We need the fixed track of a recliner drive, 100,000 a year. Measure from its rear end, heights from the lead screw's axis.
- Carriage: wraps the track with a passage 30.4 mm wide, heights −22.7 to 14.7. Its 21 mm nut runs inside, joined to the outside by two upright fins, 16.1 mm over their outer faces. The track resists the nut's 3.7 N m at the rated 3,000 N, and up to 5.9 N m in an overrun.
- Gearbox: grips the first 45.5 mm. Two keys, 8.3 mm wide, hang down to a height of 12.5 mm at 7.5 and 32.5 mm.
- Switch carrier: 25.6 mm wide, 8.1 mm high, floor at −20.5 mm; must not lift.
- End cap: closes the track at 439.5 mm. In a rare overrun the carriage pushes it off with all that the motor gives at its 5 A limit: about 4,000 N, and up to 6,350 N when the grease is at its best.

It is used indoors, in sight, and slides on plastic.

One constant section can guide the carriage, hold the switch carrier and take the cap's screws, so the rail is extruded in 6063-T6 and sawn to 439.5 mm. Anodising gives the plastic carriage a hard, clean surface.

The section is 30 x 37 mm with 2 mm walls, 0.2 mm clear of the passage on each side; the extrusion may come out 0.3 mm larger and still run. The slot on top is 16.8 mm wide, 0.35 mm clear of each fin.

Inside, two ledges sit 8.3 mm above the floor and keep the carrier down. Two round channels of 2.8 mm, beside the slot, take long thread-forming screws for the cap, so the rail's end needs no drilling or tapping.

The only cuts after sawing are two recesses across the top, 8.5 mm wide and 2.1 mm deep, for the gearbox's keys. They pass an overrun's push into the gearbox; that blow is to be tested.

CAD program (OpenSCAD, mm):

```openscad
// Rail.

$fn = 96;
eps = 0.01;

CLOSED = 157;
STROKE = 307;
OVERRUN = 5.5;  // from the stroke's far end to the end cap: room for the motor to coast
KEY_XS = [72, 97];
RAIL_W = 30;
RAIL_TOP = 14.5;
RAIL_BOTTOM = -22.5;
RAIL_R = 2;
RAIL_WALL = 2;
RAIL_FROM = 64.5;
// screw channels
CHANNEL_AT = [11.4, 9.5];
CHANNEL_D = 2.8;
CHANNEL_R = 3;
CHANNEL_SLIT = 1.5;
LEDGE_Y = 11.2;
LEDGE_Z = -12.2;
LEDGE_T = 1.8;
// locking recesses
KEY_FLOOR = 12.4;
KEY_W = 8.5;
SLIDER_L = 66;
CAP_FROM = CLOSED + STROKE + SLIDER_L / 2 + OVERRUN;
CAP_SKIRT = 1.5;
RAIL_TO = CAP_FROM + CAP_SKIRT;
CARRIER_Z = RAIL_BOTTOM + RAIL_WALL;
MOUTH_R = 1;

// A rounded rectangle between two pairs of limits.
module patch(u0, u1, v0, v1, radius) {
    offset(r = radius) offset(delta = -radius)
        translate([u0, v0]) square([u1 - u0, v1 - v0]);
}

// The slot along the top, with its mouth rounded.
module slot() {
    half = CHANNEL_AT[0] - CHANNEL_R;
    translate([-half, 0]) square([2 * half, RAIL_TOP + 1]);
    for (side = [0, 1]) mirror([side, 0])
        difference() {
            translate([half - eps, RAIL_TOP - MOUTH_R])
                square([MOUTH_R + eps, MOUTH_R + eps]);
            translate([half + MOUTH_R, RAIL_TOP - MOUTH_R]) circle(MOUTH_R);
        }
}

module rail_section() {
    inner = RAIL_W / 2 - RAIL_WALL;
    difference() {
        union() {
            difference() {
                patch(-RAIL_W / 2, RAIL_W / 2, RAIL_BOTTOM, RAIL_TOP, RAIL_R);
                patch(-inner, inner, CARRIER_Z, CHANNEL_AT[1], 0.5);
                slot();
            }
            // ledges over the switch carrier, and screw channels
            for (side = [0, 1]) mirror([side, 0]) {
                patch(LEDGE_Y, inner + 1, LEDGE_Z, LEDGE_Z + LEDGE_T, 0.5);
                translate(CHANNEL_AT) circle(CHANNEL_R);
            }
        }
        for (side = [0, 1]) mirror([side, 0]) translate(CHANNEL_AT) {
            circle(d = CHANNEL_D);
            rotate(atan2(-CHANNEL_AT[1], -CHANNEL_AT[0]))
                translate([0, -CHANNEL_SLIT / 2]) square([2 * CHANNEL_R, CHANNEL_SLIT]);
        }
    }
}

difference() {
    rotate([90, 0, 90]) linear_extrude(RAIL_TO - RAIL_FROM) rail_section();
    // locking recesses for the shells' keys
    for (x = KEY_XS)
        translate([x - RAIL_FROM - KEY_W / 2, -RAIL_W, KEY_FLOOR])
            cube([KEY_W, 2 * RAIL_W, RAIL_TOP + 1 - KEY_FLOOR]);
}
```
